A ball screw 1.7 m long needs support at its free end, where it can lengthen by about 0.4 mm when warm, and the same piece must stop a runaway carriage and hold up a cover. With x=0 at the bed's far end, y from the centreline and z from the sole, it stands at z=10 over M5 threads at x=-35 and -22, y=±26, and 5 mm dowels at x=-12, y=±26; the bearing, 32x9, sits at x=2 to 11, z=50.5, two M6 buffers at x=0.5, y=±39, z=53 take 6.2 kN together toward +x, and the cover's M4 screws come down at x=-2, y=±33, z=86.5. Guide blocks pass outside y=±37, no farther than x=-5 with the buffers squeezed, and the nut above z=27.5, an end cap leaves room to x=18, and 400 are built a year.

The buffers' blow sets the form. It lands 43 mm above the floor and tips the piece about the bed's end, since nothing supports the foot beyond x=0. The foot therefore runs forward to x=-42, with one pair of screws close to its tip. The worst two see about 2.7 kN each; an M5 at 5.9 N m clamps with about 5.9 kN.

The wall behind the buffers is 13.5 mm thick and 98 wide, and a ledge at its top carries the cover. Forward of the wall the foot is 70 mm wide, 2 mm clear of each guide block. Its screw heads are sunk to end at z=26.5, which is 1 mm under the nut.

The bearing's bore goes right through without a shoulder, so the bearing slides as the screw grows. The piece is milled from 6061-T6 in three set-ups.

The part in build123d (millimetres):

```python
"""Tail housing. Stands on the base's floor and reaches into the end cap; x = 0 is the base's far end"""

import math
from build123d import *

CLEAR = {3: 3.4, 4: 4.5, 5: 5.5, 6: 6.6, 8: 9}  # ISO 273 medium
COUNTERBORE = {4: 8, 5: 10, 6: 11, 8: 14}
DRILL_POINT = 118
REAM_STOCK = 0.2
REAM_RUNOUT = 1
PIN_END_PLAY = 0.5  # dowels are captive between two blind holes
LEAD_IN = 0.5  # chamfer at the mouth of a seat
STROKE, OVERTRAVEL = 1600, 8
HOME_X = 124.5  # middle of the carriage
AXIS_Z = 50.5
BASE_L = 1825
FLOOR_Z = 10
LIP_Z = 77
COVER_SCREW_XS = (28.5, BASE_L - 2)
COVER_SCREW_Y = 33
RIB_Z = 86.5
BEARING_D = 32
LEG_L = 136
BUFFER_D = 20
BUFFER_L = 25
BUFFER_Y, BUFFER_Z = 39, 53
FOOT_Y, HEEL_Y, FOOT_Z, FOOT_SEAT_Z = 35, 44, 26, 21.5
CHEEK_Y1 = BUFFER_Y + BUFFER_D / 2
CORNER_R = 8.5
FAR_CHEEK_X = HOME_X + LEG_L / 2 + STROKE + OVERTRAVEL + BUFFER_L
POST_L = 13  # the ledge reaches half of this forward of the cover's screws
HOUSING_PIN_D, HOUSING_PIN_L, HOUSING_PIN_IN = 5, 12, 5
TAIL_TOE_X, TAIL_X0, TAIL_X1 = -42, FAR_CHEEK_X - BASE_L, 14  # these and the next count from the base's far end
TAIL_COVER_X = COVER_SCREW_XS[1] - BASE_L
TAIL_LEDGE_X = TAIL_COVER_X - POST_L / 2
TAIL_SCREW_XS, TAIL_SCREW_Y, TAIL_PIN_X = (-35, -22), 26, -12
TAIL_SCREWS = [(x, s * TAIL_SCREW_Y) for x in TAIL_SCREW_XS for s in (-1, 1)]
TAIL_PINS = [(TAIL_PIN_X, s * TAIL_SCREW_Y) for s in (-1, 1)]
SIDES = (-1, 1)
UP = (0, 0, 1)
DOWN = (0, 0, -1)
AHEAD = (1, 0, 0)
BACK = (-1, 0, 0)


def facing(way, x, y, z):
    """A place whose z axis points that way, out of the work."""
    return Plane(origin=(x, y, z), z_dir=way).location


def on_axis(x):
    """A place on the screw's axis: z along the travel, y up."""
    return Plane(origin=(x, 0, AXIS_Z), x_dir=(0, 1, 0), z_dir=AHEAD).location


def blind_hole(d, deep, core=None, beyond=0):
    """What a drill takes out below z = 0: d wide for deep, then the core size for a little more, then its point."""
    r = (core or d) / 2
    step = [(r, -deep), (r, -deep - beyond)] if core else []
    with BuildPart() as hole:
        with BuildSketch(Plane.XZ):
            Polygon((0, 0), (d / 2, 0), (d / 2, -deep), *step, (0, -deep - beyond - r / math.tan(math.radians(DRILL_POINT / 2))), align=None)
        revolve(axis=Axis.Z)
    return hole.part


def reamed(d, deep):
    return blind_hole(d, deep, d - REAM_STOCK, REAM_RUNOUT)


def foot_outline(heel, step, toe):
    """A housing's sole: wide from heel to step, then narrow, where the guide blocks pass it."""
    half = [(heel, HEEL_Y), (step, HEEL_Y), (step, FOOT_Y), (toe, FOOT_Y)]
    with BuildSketch(Plane.XY.offset(FLOOR_Z)) as foot:
        Polygon(*half, *[(x, -y) for x, y in reversed(half)], align=None)
        fillet([v for v in foot.vertices() if math.dist((v.X, abs(v.Y)), (step, FOOT_Y)) < 0.01], CORNER_R)
    return foot.sketch


with BuildPart() as housing:
    extrude(foot_outline(TAIL_X1, TAIL_X0, TAIL_TOE_X), amount=FOOT_Z - FLOOR_Z, dir=UP)
    with BuildSketch(Plane.XZ):  # the wall, with a ledge for the cover
        Polygon((TAIL_X1, FOOT_Z), (TAIL_X1, RIB_Z), (TAIL_LEDGE_X, RIB_Z), (TAIL_LEDGE_X, LIP_Z), (TAIL_X0, LIP_Z), (TAIL_X0, FOOT_Z), align=None)
    extrude(amount=CHEEK_Y1, both=True)
    with Locations(on_axis(0)):  # housing seat 6002, H7 right through: the bearing floats
        Hole(BEARING_D / 2)
    chamfer(housing.edges().filter_by(GeomType.CIRCLE).group_by(SortBy.RADIUS)[-1].sort_by(Axis.X)[0], LEAD_IN)
    with Locations(*[(x, y, FOOT_Z) for x, y in TAIL_SCREWS]):
        CounterBoreHole(CLEAR[5] / 2, COUNTERBORE[5] / 2, FOOT_Z - FOOT_SEAT_Z)
    with Locations(*[facing(DOWN, x, y, FLOOR_Z) for x, y in TAIL_PINS]):
        add(reamed(HOUSING_PIN_D, HOUSING_PIN_L - HOUSING_PIN_IN + PIN_END_PLAY), mode=Mode.SUBTRACT)
    with Locations(*[facing(BACK, TAIL_X0, s * BUFFER_Y, BUFFER_Z) for s in SIDES]):  # M6 through the wall
        Hole(6 / 2)
    with Locations(*[(TAIL_COVER_X, s * COVER_SCREW_Y, RIB_Z) for s in SIDES]):  # M4 through the ledge
        Hole(4 / 2, RIB_Z - LIP_Z)

result = housing.part
```
